One stage holds two wafer cassettes and a wafer aligner round a robot. Datum: robot axis; x, y in mm, bearings from x.

- Below: four Ø40 pillars with M10 threads, at (364.5, −185.3), (474.5, −35.3), (474.5, 54.7) and (409.5, 244.7).
- Cassette nests, 217 × 190, lie flat on top, also over pillar screws. Axes at radius 470, bearings −15° and 21°. Each nest reaches from 95 inside its axis to 122 outside. From each axis, outward and sideways: M4 at (−75, ±60) and (90, 0); an M12 × 1 sensor at (25, 0).
- Aligner: size 17 motor hung below at radius 325, bearing 54°; Ø22 pilot, M3 on a 31 square. Its edge sensor stands on top and has M4 threads in its foot, 95 and 125 from the motor's axis, toward 159°.
- The wafers must lie level for a thin robot blade.
- Load: 2 kg per cassette, and a hand leaning on it.
- Keep 280 clear round the robot axis; y at most 350.
- Ten a year.

The blade has to enter both cassettes and meet the aligner at known heights. One flat plate ties all three together, so I use cast tooling plate, 15 thick, bought already milled to thickness. It is cut on a router's vacuum table, which suits ten a year.

The outline follows the two nests, and a narrow wing beyond the second carries aligner and edge sensor. Its inner side stays about 283 from the robot's axis, so the arm can swing past. The corners have a radius of 15.

The pillar screws lie partly under the nests, so their heads must vanish. Counterbores 10.5 deep sink a 10 high M10 head and leave 4.5 of plate under it.

The nests' M4 and the M12 × 1 threads go right through. The edge sensor's M4 screws come from below, through 4.5 holes. The motor's M3 screws enter from above, in counterbores 4 deep, and hold it against the underside, centred by a Ø22 hole.

The model, in FreeCAD:

```python
"""Cassette stage. The origin is on the robot's axis. A wing beyond the second cassette carries the aligner."""

import math
import FreeCAD as App
import Part
from FreeCAD import Vector

PRESS_Y = 1910
STATION = 430                                   # from the press to the wafer holder, along y
WAFER_D = 200
BARREL = 12
LOAD_BEARING, LOAD_REACH = -62, 425             # from the robot's axis to the wafer holder
ROBOT = (-LOAD_REACH * math.cos(math.radians(LOAD_BEARING)), PRESS_Y + STATION - LOAD_REACH * math.sin(math.radians(LOAD_BEARING)))
CASSETTE_BEARINGS = (-15, 21)
CASSETTE_REACH = 470
CASSETTE_W = 233
H_BAR_X = 25
NEST_X = (-95, 122)
NEST_SCREWS = [(-75, -60), (-75, 60), (90, 0)]
STAGE_T, STAGE_PILLARS = 15, [(165, 2530), (275, 2680), (275, 2770), (210, 2960)]
ALIGNER_BEARING = 54
ALIGNER_REACH = 325
ALIGNER_PILOT = 22
ALIGNER_HOLES = 31
EDGE_SENSOR_TURN = 105
EDGE_SENSOR_SCREWS = [(WAFER_D / 2 + x, 0) for x in (-5, 25)]
CLEAR = {3: 3.4, 4: 4.5, 5: 5.5, 6: 6.6, 8: 9, 10: 11, 12: 13.5, 36: 37}
COUNTERBORE = {3: 6.5, 4: 8, 5: 10, 6: 11, 8: 15, 10: 18, 12: 20}


def about(size, middle=0):
    return middle - size / 2, middle + size / 2


def corners(u, v, at=(0, 0)):
    return [(a, b) for a in about(u, at[0]) for b in about(v, at[1])]


def polar(radius, angle, at=(0, 0)):
    return at[0] + radius * math.cos(math.radians(angle)), at[1] + radius * math.sin(math.radians(angle))


def holes(d, places, bottom=0):
    return [Part.makeCylinder(d / 2, STAGE_T - bottom, Vector(x, y, bottom)) for x, y in places]


def counterbored(d, places, depth=None):
    """Holes for cap screws whose heads sink into the top face."""
    return holes(CLEAR[d], places) + holes(COUNTERBORE[d], places, STAGE_T - (depth or d + 1))


def profile(outline, radius):
    """An outline of corners (u, v), extruded over the stage's thickness, with its corners rounded."""
    points = [Vector(u, v, 0) for u, v in outline]
    plate = Part.Face(Part.makePolygon(points + points[:1])).extrude(Vector(0, 0, STAGE_T))
    return plate.makeFillet(radius, [e for e in plate.Edges if e.BoundBox.ZLength > STAGE_T / 2])


def on(bearing, u, v):
    return polar(v, bearing + 90, polar(CASSETTE_REACH + u, bearing))


def wing(u, v):
    return polar(v, turn + 90, polar(u, turn, polar(ALIGNER_REACH, ALIGNER_BEARING)))


(first, second), turn = CASSETTE_BEARINGS, ALIGNER_BEARING + EDGE_SENSOR_TURN
near, far, half, middle = NEST_X[0] - 5, NEST_X[1] - 2, CASSETTE_W / 2 + 4, (first + second) / 2

stage = profile([on(first, near, -half), on(first, far, -half), on(first, far, half), on(second, far, -half), on(second, far, half),
                 wing(140, -22), wing(140, 22), wing(0, 38), on(second, near, half - 35), on(middle, near + 15, 0)], 15)

cuts = counterbored(10, [(x - ROBOT[0], y - ROBOT[1]) for x, y in STAGE_PILLARS], 10.5)
cuts += holes(4, [on(bearing, *p) for bearing in CASSETTE_BEARINGS for p in NEST_SCREWS])
cuts += holes(BARREL, [on(bearing, H_BAR_X, 0) for bearing in CASSETTE_BEARINGS])
cuts += holes(ALIGNER_PILOT, [wing(0, 0)])
cuts += counterbored(3, [wing(*p) for p in corners(ALIGNER_HOLES, ALIGNER_HOLES)])
cuts += holes(CLEAR[4], [wing(*p) for p in EDGE_SENSOR_SCREWS])

result = stage.cut(cuts).removeSplitter()
Part.show(result)
```
